Please design the side rail that ties two cross members of a welded base frame together. One piece must serve left and right; with two per machine that makes 240 a year.

The cross members are box tubes, 40 wide and 30 high with 3 mm walls, and their facing sides are 325 mm apart. A grill on legs tries to roll the rear one forward, which bends each rail with 35 N·m in the vertical plane.

On the right, an electrical plate lies level with the cross members' tops. Two M4 screws hold it, 195 and 275 mm behind the front member and 5 mm outward of the rail's centre line. A cover lies against the underside. The frame's outer hoop is 44.5 mm outward of the centre line. The space is closed but can be damp.

The rail has to weld to box tube 30 mm high and lie level with it above and below. The same 40 × 30 × 3 section does that, and the shop stocks one bar for rails and cross members. It is stainless 304 because of the damp, sawn square to 325 mm.

Bending is small: 35,000 N·mm over a section modulus of 3,210 mm³, rounded corners allowed for, gives 11 MPa.

The two plate screws go into M4 threads tapped in the 3 mm top wall, which holds four turns. Both rails get them. The left one doesn't use them, but a single drawing and jig cover all 240 pieces.

The part in CadQuery (millimetres):

```python
"""Long tube."""

import cadquery as cq

FRAME_Z, TUBE_W, TUBE_H, TUBE_T, TUBE_R = 62, 40, 30, 3, 4  # tube frame
FRAME_TOP = FRAME_Z + TUBE_H
MID_TUBE_Y = 90
REAR_TUBE_Y = 455
SIDE_TUBE_X = 200
PLATE_Z = FRAME_TOP + 2
PLATE_SCREWS = [(80, MID_TUBE_Y), (205, 305), (205, 385), (0, REAR_TUBE_Y)]


def within(frame, places):
    """Places shifted by frame: here from the machine's coordinates to the rail's, which start at its front end, on the centre line of its underside."""
    return [(frame[0] + x, frame[1] + y) for x, y in places]


def tube(w, h, wall, r, length):
    outside = cq.Workplane("XY").box(w, length, h, centered=(True, False, False)).edges("|Y").fillet(r)
    inside = (
        cq.Workplane("XY", origin=(0, 0, wall))
        .box(w - 2 * wall, length, h - 2 * wall, centered=(True, False, False))
        .edges("|Y")
        .fillet(r - wall)
    )
    return outside.cut(inside)


LONG_TUBE_L = REAR_TUBE_Y - MID_TUBE_Y - TUBE_W

result = (
    tube(TUBE_W, TUBE_H, TUBE_T, TUBE_R, LONG_TUBE_L)
    .copyWorkplane(cq.Workplane("XY", origin=(0, 0, PLATE_Z - FRAME_Z)))
    .pushPoints(within((-SIDE_TUBE_X, -MID_TUBE_Y - TUBE_W / 2), PLATE_SCREWS[1:3]))
    .circle(4 / 2)
    .cutBlind(-(TUBE_T + 3))
)
```
